Design the piece that closes a micro servo from below and keeps its insides from rattling. Take the servo's base as z = 0; nothing may stand below it.

A circuit board, 20.1 x 9.2 x 0.8 with cut corners, lies with its underside at z = 2.1. Solder tails reach 0.5 mm lower. The motor stands on the board at x = 6.0, 10 mm round with 8 mm across its flats, and has to be pressed upward through it, against the case above, without glue. So has a potentiometer, which stands on the board by three pins at x = -6.9 to -3.9, y = 3.3. Lengths scatter by a few hundredths, the board's thickness by 0.08.

The case above starts at z = 7.5 and measures 23 x 12.1. Its rebates are 0.7 deep, with outer faces at y ±5.45 and x ±10.9, 17 and 6.6 long. Four screws, 1.2 x 21 with heads 2.3 x 1.0, come from below at ±9.95, ±4.5; their threads lie between z = 18.3 and 22.7. A lead grommet with a neck of 4.8 x 2.2, 1.3 between flanges, sits at the -x end, centred at z = 6.9.

Yearly need: 100,000.

The clamping decides the inside. Rigid seats would either leave the board loose or strain it, so each of four seats at z = 1.9 carries a pip 0.32 mm high. The gap to the board is 0.20, so the pips crush by 0.12. The scatter asks for that much: a crush of 0.04 would leave a board 0.08 thin lying 0.04 loose, and with 0.03 each from cover, case and motor the scatter comes to about 0.10 (root of the squares). The pips thus crush by 0.02 to 0.22, and the seats themselves stay at least 0.10 clear of the board.

The screws decide the corners. With their heads under the base they would stand out, so the corners are cut back 1.1 mm high for the 1.0 mm heads. The screw tips then reach z = 22.1, which puts 3.8 mm of screw, point included, into the threaded length. The board's seats lie right above, on 0.8 mm of plastic.

Between the seats the floor is 1.05 mm thick and leaves 0.55 mm under the solder tails. The walls are 1.2 mm, relieved round the motor's sides. Tongues 0.6 mm high with a lead-in locate the case above with 0.05 mm of play. A notch in the end wall takes the grommet's neck; its sides flare so that it drops in. Moulded ABS makes all this in one piece.

CAD program (build123d, mm):

```python
"""Bottom cover."""

import math
from build123d import *

case_l, case_w, corner_r = 23, 12.1, 1.3
bottom_h = 7.5
edge_r, seam_break = 0.35, 0.1
draft = 0.55
wall = 1.2
floor_t = 1.05
room_r = 0.4
floor_r = 0.25
room_l, room_w = case_l - 2 * wall, case_w - 2 * wall
tongue_t = 0.55
tongue_h = 0.6
tongue_lead = 0.2
tongue_side = 16.6
tongue_end = 6.2
screw_x, screw_y = 9.95, 4.5
recess, recess_h = 2.8, 1.1
screw_hole = 1.3
screw_places = [(sx * screw_x, sy * screw_y) for sx in (-1, 1) for sy in (-1, 1)]
centres = 5.7
x_output = -5.4
x_pin = x_output + centres
x_motor = x_pin + centres
gear_gap = 0.2
motor_d = 10
motor_flats = 8
pocket_play = 0.05
board_t = 0.8
seat_roof, pip_d, pip_h, pip_crush, pip_x, pip_y = 0.8, 0.6, 0.2, 0.12, 8.7, 3.3  # four pips on the cover's seats crush against the board, by more than the scatter of 0.10
z_board_seat = recess_h + seat_roof
z_board = z_board_seat + pip_h
z_motor = z_board + board_t
z_lead = 6.9
neck_w = 4.8
neck_h = 2.2
neck_r = 0.4
x_end_wall = (wall - case_l) / 2
ON_BASE = (Align.CENTER, Align.CENTER, Align.MIN)


def level(z):
    return Plane.XY.offset(z)


def hanging(z):
    return Plane((0, 0, z), x_dir=(1, 0, 0), z_dir=(0, 0, -1))


def lean(height):
    """How far a drafted wall moves in over a height."""
    return height * math.tan(math.radians(draft))


def corner_blocks(reach, r):
    """Four blocks that reach from outside the corners to so far inside the screws."""
    size = 8
    with BuildSketch() as blocks:
        with GridLocations(2 * (screw_x - reach) + size, 2 * (screw_y - reach) + size, 2, 2):
            RectangleRounded(size, size, r)
    return blocks.sketch


def room(depth, inset=0.0, reach=0.0, floor=True):
    """The inside of a case piece, from its mouth at z = 0 upward; with reach, between four corner posts."""
    with BuildPart() as hollow:
        with BuildSketch():
            RectangleRounded(room_l - 2 * inset, room_w - 2 * inset, room_r)
        extrude(amount=depth, taper=draft)
        if reach:
            root = reach + lean(depth)
            extrude(hanging(depth) * corner_blocks(root, root), amount=depth, taper=draft, mode=Mode.SUBTRACT)
        if floor:
            fillet(hollow.edges().group_by(Axis.Z)[-1], floor_r)
    return hollow.part


def motor_relief(depth):
    """Room for the motor's round sides, from its mouth at z = 0 upward."""
    r = motor_d / 2 + pocket_play
    with BuildPart() as relief:
        Cone(r + lean(depth), r, depth, align=ON_BASE)
        Box(motor_flats, case_w, depth, align=ON_BASE, mode=Mode.INTERSECT)
    return relief.part


def tongues(inset, grow=0.0):
    """The four tongues that locate one case piece in the next; grown, their rebates."""
    with BuildSketch() as strips:
        with GridLocations(0, room_w - 2 * inset + tongue_t - 8 * grow, 1, 2):
            Rectangle(tongue_side + 8 * grow, tongue_t + 10 * grow)
        with GridLocations(room_l - 2 * inset + tongue_t - 8 * grow, 0, 2, 1):
            Rectangle(tongue_t + 10 * grow, tongue_end + 8 * grow)
    return strips.sketch


def tongue_noses(part, inset):
    """The outer top edges of the tongues, which take the lead-in."""
    x, y = room_l / 2 - inset + tongue_t, room_w / 2 - inset + tongue_t
    return part.edges().group_by(Axis.Z)[-1].filter_by(lambda e: abs(abs(e.center().X) - x) < 0.01 or abs(abs(e.center().Y) - y) < 0.01)


def lead_notch(rim, way):
    """The notch for the strain relief's neck in a case piece's rim, which it enters from above (way 1) or below (-1); its sides flare."""
    floor, flare = rim - way * (way * (bottom_h - z_lead) + neck_h / 2), 0.02
    mouth = rim + way * 2 * tongue_h
    half, wide = neck_w / 2, neck_w / 2 + flare * abs(mouth - floor)
    with BuildPart() as notch:
        with BuildSketch(Plane.YZ.offset(x_end_wall)) as shape:
            Polygon(*[(-half, floor), (half, floor), (wide, mouth), (-wide, mouth)][::way], align=None)
            fillet(shape.vertices().filter_by(lambda v: abs(v.Y - floor) < 0.01), neck_r)
        extrude(amount=wall, both=True)
    return notch.part


recess_reach = recess - (case_l / 2 - screw_x)
with BuildPart() as cover:
    with BuildSketch(hanging(bottom_h)):
        RectangleRounded(case_l, case_w, corner_r)
    extrude(amount=bottom_h, taper=draft)
    fillet(cover.edges().group_by(Axis.Z)[0], edge_r)
    chamfer(cover.edges().group_by(Axis.Z)[-1], seam_break)

    # The corners are cut back for the screw heads
    extrude(corner_blocks(recess_reach, recess_reach), amount=recess_h, mode=Mode.SUBTRACT)

    # Tongues, the room, and four seats whose pips press the board, and with it motor and potentiometer, up against the case above
    extrude(level(bottom_h) * tongues(0), amount=tongue_h)
    chamfer(tongue_noses(cover, 0), tongue_lead)
    add(hanging(bottom_h) * room(bottom_h - z_board_seat, floor=False), mode=Mode.SUBTRACT)
    add(hanging(z_board_seat) * room(z_board_seat - floor_t, lean(bottom_h - z_board_seat), recess_reach + wall), mode=Mode.SUBTRACT)
    add(Pos(x_motor, 0, 0) * (hanging(bottom_h + tongue_h) * motor_relief(bottom_h + tongue_h - z_motor + gear_gap)), mode=Mode.SUBTRACT)

    with Locations((0, 0, z_board_seat)):
        with GridLocations(2 * pip_x, 2 * pip_y, 2, 2):
            Cone(pip_d / 2, pip_d / 4, pip_h + pip_crush, align=ON_BASE)

    # The lead's notch and the screw holes
    add(lead_notch(bottom_h, 1), mode=Mode.SUBTRACT)
    with Locations([(x, y, recess_h) for x, y in screw_places]):
        Cone(screw_hole / 2, screw_hole / 2 + lean(bottom_h - recess_h), bottom_h - recess_h, align=ON_BASE, mode=Mode.SUBTRACT)

result = cover.part
```
